A robot's telescope hangs under one fixed bar: this part. Positions are (across, along) from the arm's middle, in mm.

- Lift carriage, on top: tongue from −36 to −24 across. M4 screws at −31, along −4, 5, 14; 3 mm dowels along −11.5, 21.5.
- Underneath: 12 mm rail, 320 long, at −24.5 across, M3 every 25; rack 4 wide at 14, M2 screws along ±149.5; M5 stop screws (−27, ±168.3).
- Belt: 42 mm motor on top at (0, 165), 22 mm spigot, four M3 on a 30 mm circle, the first 60° round from across; idler on an M4 bolt at (0, −175), its nut on top, adjustable ±2.
- A cable post travels past, from 18.5 across outward, between −160 and 122 along. Its head reaches over the bar as far in as 7 across, 0.6 above the top.
- Four slide screws, 15 × 16 apart round (0, −94), are driven from above.
- Covers: M2.5 at (±33, ±178); room inside ±40 across, radius 191.
- Bending: 14 N m.
- 200 yearly.

Rail and rack must stay parallel over 300 mm, so both sit on one flat underside of a single 8 mm plate, milled from 6061 and anodised.

The plate is 53 mm wide, just enough for the carriage's tongue on one edge and the rack near the other. Only the ends widen to 72 mm, for the motor and the cover screws. Between them the edge stays back, and the cable post runs past with 1.5 mm to spare beside it. Over the top the post's head has only 0.6 mm, so the rack's screw heads are sunk.

The idler's bolt sits in a slot 4 mm longer than it is wide. A recess 7.2 mm wide keeps its nut from turning, so one key clamps the idler once the belt is taut.

Four 6.5 mm holes let a driver through to the slide's screws. They leave the weakest section, about 38 mm wide. Even the full 14 N m there gives 14,000 / (38 × 8² / 6) = 35 MPa, far below yield.

The dowel holes are 3.05 mm, so the arm slips onto its pins and comes off again.

The part in OpenSCAD (millimetres):

```openscad
// Beam. x runs across and y along, from the arm's middle. Heights count from the
// middle of the telescope's stage, so the underside lies at z = 36.

$fn = 96;
eps = 0.01;

REACHED = -282;
REACH = 410;
OVERRUN = 2;  // the stops lie so far beyond the rated reach
// shuttle, stage and gripper each add a third of the reach
STROKE = (REACH + OVERRUN) / 3;
SLID = REACHED / 3;
SPIGOT = 22;
RAIL_12_PITCH = 25;
RAIL_12_TOP = 13;
RAIL_9H_TOP = 10;
RAIL_9H_HOLES = [16, 15];
BEAM_RAIL_HOLES = [for (k = [-6:6]) RAIL_12_PITCH * k];
TONGUE_SCREWS = [for (y = [-4, 5, 14]) [-31, y]];
TONGUE_PINS = [[-31, -11.5], [-31, 21.5]];
WEB = 6;
BLOCK_FACE = WEB / 2 + RAIL_9H_TOP;
SHUTTLE_L = 50;
SHUTTLE_T = 10;
BEAM_RAIL_X = -24.5;
SHUTTLE_TOP = BLOCK_FACE + SHUTTLE_T;
BEAM_Z = SHUTTLE_TOP + RAIL_12_TOP;
BEAM_T = 8;
BEAM_X = [-36, 17];
BEAM_END = 186;
BEAM_TOP = BEAM_Z + BEAM_T;
BEAM_R = 4.5;
STOP_X = -27;
SLEEVE = [6, 12];
RACK_X = 14;
RACK_SCREW_Y = 149.5;
REACH_MOTOR_Y = 165;
REACH_IDLER_Y = -175;
REACH_CIRCLE = 15;
NUT_SEAT = 3.8;
SLACK = 4;
SKIRT_SCREWS = [[33, -178], [33, 178]];

function ring(r, count, start = 0) =
    [for (k = [0:count - 1]) let (a = start + 360 * k / count) r * [cos(a), sin(a)]];

function grid(size, at = [0, 0]) =
    [for (i = [-1, 1], j = [-1, 1]) at + [i * size[0] / 2, j * size[1] / 2]];

function about(middle, size) = [middle - size / 2, middle + size / 2];

function both(points) = concat(points, -points);

RACK_HOLES = [for (y = [-RACK_SCREW_Y, RACK_SCREW_Y]) [RACK_X, y]];
REACH_BOLTS = [for (p = ring(REACH_CIRCLE, 4, 60)) p + [0, REACH_MOTOR_Y]];
STOPS = [for (y = about(0, 2 * STROKE + SHUTTLE_L + SLEEVE[1])) [STOP_X, y]];
STAGE_BLOCK_HOLES = grid([RAIL_9H_HOLES[1], RAIL_9H_HOLES[0]], [0, SLID]);

// A rectangle between limits.
module span(xs, ys, r = 0) {
    offset(r = r)
        translate([xs[0] + r, ys[0] + r])
            square([xs[1] - xs[0] - 2 * r, ys[1] - ys[0] - 2 * r]);
}

// Holes through the beam at points; bore: a counterbore's diameter and depth.
module holes(points, d, bore = [0, 0]) {
    for (p = points) translate(p) {
        translate([0, 0, BEAM_Z - eps])
            cylinder(d = d, h = BEAM_T + 2 * eps);
        if (bore[0] > 0)
            translate([0, 0, BEAM_TOP - bore[1]])
                cylinder(d = bore[0], h = bore[1] + eps);
    }
}

module plan() {
    // rounds the outer and the inner corners
    offset(r = BEAM_R) offset(r = -2 * BEAM_R) offset(delta = BEAM_R)
        union() {
            span(BEAM_X, [-BEAM_END, BEAM_END]);
            span([0, -BEAM_X[0]], [-BEAM_END, -171]);
            span([0, -BEAM_X[0]], [140, BEAM_END]);
        }
}

module beam() {
    difference() {
        translate([0, 0, BEAM_Z])
            linear_extrude(BEAM_T) plan();

        // the idler's nut slides here to tighten the belt
        translate([0, 0, BEAM_Z + NUT_SEAT])
            linear_extrude(BEAM_T - NUT_SEAT + eps)
                span(about(0, 7.2), about(REACH_IDLER_Y, 9 + SLACK), 2.2);
        hull()
            holes([for (y = about(REACH_IDLER_Y, SLACK)) [0, y]], 4.2);

        holes([[0, REACH_MOTOR_Y]], SPIGOT);
        holes(STAGE_BLOCK_HOLES, 6.5);  // the stage's screws go in through these
        holes(REACH_BOLTS, 3.4);
        holes(both(SKIRT_SCREWS), 2.5);
        holes(TONGUE_SCREWS, 4);
        holes(TONGUE_PINS, 3.05);
        holes(STOPS, 5);
        holes([for (y = BEAM_RAIL_HOLES) [BEAM_RAIL_X, y]], 3);
        holes(RACK_HOLES, 2.2, [4.3, 2.2]);
    }
}

beam();
```
